Any tool that the customer buys must bolt to the end of our robot arm, and this part is that face. It has to match ISO 9409-1-50-4-M6: Ø63 rim, Ø31.5 recess, four M6 threads on Ø50 at 45° and a 6 mm dowel hole on that circle at 0°. The tool face lies 22 mm ahead of the reducer's output face, which is Ø46 and has six M4 threads, 8 mm deep, on Ø22 from 0°. The output stands 4 mm proud of a fixed Ø55 nose that must not be rubbed. Peak torque is 33 N m, and a 10 kg tool can pull with 300 N, 70 mm ahead of the face. Weld spatter lands here, tools are changed often, and a visible zero mark is needed at -90°, in line with a fixed notch on the wrist behind; 1,000 a year.

Frequent tool changes wear threads and dowel hole, so this is C45 steel, turned, drilled, milled at the zero notch, where a drill would run off the edge, and blackened.

The small screw circle is the tight spot. 33 N m over six M4 screws at 11 mm radius is 500 N each, carried by friction; at 0.15 that takes 3.3 kN of clamping, about half of what a class 12.9 screw gives. Their heads sink 6 mm below the floor of the Ø31.5 recess, so a tool's own spigot can use the full 6 mm of it. That leaves 10 mm of metal under the heads.

At the back, a lip 3 mm deep fits over the Ø46 output and centres the flange. It stops 1 mm short of the fixed nose and shields the gap from spatter.

The body is Ø54 for the first 6 mm and Ø63 from there on, where the M6 threads, 11 mm deep, need the metal. Their tap drills go 14 mm deep and reach 27.5 mm from the axis: if the Ø63 began at 8 mm, they would break out of the shoulder behind the rim, in slits up to 0.5 mm wide. From 6 mm it leaves 2 mm behind them, which also covers a drill's 1.5 mm point. A notch in the front rim marks zero, and a Ø11.5 hole runs through the centre.

CAD program (build123d, mm):

```python
"""Tool flange."""

import math
from typing import NamedTuple
from build123d import *

PITCH = {3: 0.5, 4: 0.7, 5: 0.8, 6: 1.0, 8: 1.25, 10: 1.5, 12: 1.75}  # ISO 261 coarse
CLEARANCE = {3: 3.4, 4: 4.5, 5: 5.5, 6: 6.6, 8: 9, 10: 11, 12: 13.5, 16: 18}  # ISO 273 medium
WAYS = {"+X": (1, 0, 0), "-X": (-1, 0, 0), "+Y": (0, 1, 0), "-Y": (0, -1, 0), "+Z": (0, 0, 1), "-Z": (0, 0, -1)}
LEAD = 0.5  # lead-in chamfer of bores and spigots
ZERO_MARK, ZERO_MARK_LENGTH = 2, 5  # diameter and depth of the notch that marks zero


class Holes(NamedTuple):
    """Like holes that go into a plane. kind: drilled, tapped, reamed, or sunk (with a flat floor)."""
    plane: Plane
    spots: list
    d: float
    depth: float
    kind: str = "drilled"
    fine: float = 0

    @property
    def pitch(self):
        return self.fine or PITCH[self.d]

    def seats(self, height=0):
        return [self.plane.location * Pos(x, y, height) for x, y in self.spots]

    def floors(self):
        return self.seats(-self.depth)


def facing(way, x=0, y=0, z=0):
    return Plane((x, y, z), (0, 1, 0) if "X" in way else (1, 0, 0), WAYS[way])


def polar(radius, angle, about=(0, 0)):
    return about[0] + radius * math.cos(math.radians(angle)), about[1] + radius * math.sin(math.radians(angle))


def ramp(depth, angle):
    """The length of a lead-in."""
    return depth / math.tan(math.radians(angle))


def circle(d, count, start=0, about=(0, 0)):
    return [polar(d / 2, start + 360 * k / count, about) for k in range(count)]


def zero_mark(plane, rim, angle):
    return Holes(plane, [polar(rim / 2, angle)], ZERO_MARK, ZERO_MARK_LENGTH, "sunk")


WRIST = 130  # wrist centre to the tool flange
WAVE_6_NOSE = 55
WAVE_6_OUTPUT = 46
WAVE_6_FACE = 32
WAVE_6_TAPS = circle(22, 6)
PILOT = 3  # depth of the lip that centres the flange on the reducer's output
TILT_FRONT = 60
ADAPTER_LENGTH = 16
J6_FACE = TILT_FRONT + ADAPTER_LENGTH + WAVE_6_FACE
FLANGE, FLANGE_RECESS, FLANGE_THICK = 63, (31.5, 6), WRIST - J6_FACE  # ISO 9409-1-50-4-M6
FLANGE_TAPS = Holes(facing("+Z", z=FLANGE_THICK), circle(50, 4, 45), 6, 11, "tapped")
FLANGE_DOWEL = Holes(FLANGE_TAPS.plane, [(25, 0)], 6, 6.5, "reamed")
FLANGE_MARK = zero_mark(FLANGE_TAPS.plane, FLANGE, -90)
FLANGE_SINKS = Holes(facing("+Z", z=FLANGE_THICK - FLANGE_RECESS[1]), WAVE_6_TAPS, 8, 6, "sunk")
FLANGE_HOLES = Holes(FLANGE_SINKS.plane.offset(-6), WAVE_6_TAPS, CLEARANCE[4], 10)


def outline(points, plane=Plane.XY):
    """A closed sketch through points; a third number rounds that corner."""
    with BuildSketch(plane) as sketch:
        flat = [p[:2] for p in points]
        clockwise = sum(a[0] * b[1] - b[0] * a[1] for a, b in zip(flat, flat[1:] + flat[:1])) < 0
        Polygon(*(flat[::-1] if clockwise else flat), align=None)
        for x, y, radius in (p for p in points if len(p) > 2):
            fillet(sketch.vertices().sort_by_distance((x, y, 0))[0], radius)
    return sketch.sketch


def spun(profile, at=Plane.XY):
    """The solid that (radius, z) points sweep about the plane's normal."""
    with BuildPart() as solid:
        revolve(outline(profile, Plane.XZ), Axis.Z)
    return at.location * solid.part


def drill(*sets):
    for holes in sets:
        r = holes.d / 2
        profile = [(0, 0), (r, 0), (r, -holes.depth), (0, -holes.depth)]
        if holes.kind == "tapped":  # the tap drill goes three pitches further
            profile[3:] = [(r - holes.pitch / 2, -holes.depth), *((x, -holes.depth - 3 * holes.pitch) for x in (r - holes.pitch / 2, 0))]
        hole = spun(profile)
        with Locations(*holes.seats()):
            add(hole, mode=Mode.SUBTRACT)


def stepped(*steps, inside=False):
    """(radius, z) points of steps (diameter, from z, to z), with a lead-in on every edge that stands out."""
    points, sign = [], 1 if inside else -1
    for k, (d, z0, z1) in enumerate(steps):
        r = d / 2
        proud = [n in (-1, len(steps)) or sign * (steps[n][0] - d) > 2 * LEAD for n in (k - 1, k + 1)]
        points += [(r + sign * LEAD, z0), (r, z0 + LEAD)] if proud[0] else [(r, z0)]
        points += [(r, z1 - LEAD), (r + sign * LEAD, z1)] if proud[1] else [(r, z1)]
    return points


class Turned(NamedTuple):
    """Outside and bore of a turned piece, each as steps (diameter, from z, to z) with z rising."""
    outside: list
    inside: list
    nose: tuple = (LEAD, 45)  # the lead-in at the outside's upper end

    def rim(self):
        *points, (r, _), (_, top) = stepped(*self.outside)
        return [*points, (r, top - ramp(*self.nose)), (r - self.nose[0], top)]

    def sketch(self):
        return outline(self.rim() + stepped(*self.inside, inside=True)[::-1], Plane.XZ)


FLANGE_SHAPE = Turned([(WAVE_6_NOSE - 1, -PILOT, 6), (FLANGE, 6, FLANGE_THICK)],  # the rim begins 2 behind the M6 tap drills
                      [(WAVE_6_OUTPUT, -PILOT, 0), (11.5, 0, FLANGE_THICK - FLANGE_RECESS[1]), (FLANGE_RECESS[0], FLANGE_THICK - FLANGE_RECESS[1], FLANGE_THICK)])


def make_turned(shape, *holes):
    with BuildPart() as piece:
        revolve(shape.sketch(), Axis.Z)
        drill(*holes)
    return piece.part


result = make_turned(FLANGE_SHAPE, FLANGE_TAPS, FLANGE_DOWEL, FLANGE_SINKS, FLANGE_HOLES, FLANGE_MARK)
```
